- Ties the front and rear of a floor-standing laboratory machine's frame together. The same rail serves at base, deck, waist and roof height.
- Each end meets the flat side of a 40 x 40 mm mild steel tube. The two sides face each other squarely, 600 mm apart.
- The rail's top must lie level with the tops of the tubes it joins in the deck frame, and its outer side flush with the posts.
- Worst load: two of the rails lie under the deck. Deck, chamber and vacuum line weigh 52 kg, and a person may lean on them with 300 N. Take all 810 N at the middle of one rail.
- The joint is never undone. Dry indoor air.
- Seven per machine, 210 a year.

The rail is a beam between two flat faces, so it can be a plain length of S235 tube, sawn square at 600 mm and welded in. A section of 40 x 40 mm brings its faces flush with its neighbours.

With 810 N at mid-span the bending moment is 810 x 600 / 4 = 122 N·m. The tube's 2 mm wall leaves a section modulus of about 3300 mm³ at the middle, where the vent hole is, so the stress is about 37 MPa. S235 yields at 235 MPa.

The neighbours' walls close both ends. Air heated by the last weld would blow out through the molten seam, so a 4 mm hole in one face, at mid-length, lets it escape. Turned downward, the hole leaves the face under the deck whole.

The rail is powder-coated together with the finished frame.

The part in build123d (millimetres):

```python
"""Cross rail."""

from build123d import *

RIGHT = (1, 0, 0)
REAR = (0, 1, 0)
UP = (0, 0, 1)
DEPTH = 680
TUBE, TUBE_R = 40, 3
TUBE_WALL, TUBE_VENT = 2, 4
SIDE_W = DEPTH - 2 * TUBE


def at(point, z=UP, x=None):
    """The place whose own z and x point these ways."""
    return Location(Plane(origin=point, z_dir=z, x_dir=x or (REAR if abs(tuple(z)[0]) > 0.5 else RIGHT)))


def rod(d, start, way, length, mode=Mode.ADD):
    with Locations(at(start, way)):
        Cylinder(d / 2, length, align=(Align.CENTER, Align.CENTER, Align.MIN), mode=mode)


def drill(d, start, way, depth):
    rod(d, start, way, depth, Mode.SUBTRACT)


def box_tube(length, width=TUBE):
    """Frame tube along z about its middle, vented for welding on its +x face."""
    with BuildSketch() as section:
        RectangleRounded(TUBE, width, TUBE_R)
        RectangleRounded(TUBE - 2 * TUBE_WALL, width - 2 * TUBE_WALL, TUBE_R - TUBE_WALL, mode=Mode.SUBTRACT)
    extrude(section.sketch, length / 2, both=True)
    drill(TUBE_VENT, (0, 0, 0), RIGHT, TUBE)


with BuildPart() as part:
    box_tube(SIDE_W)

result = part.part
```
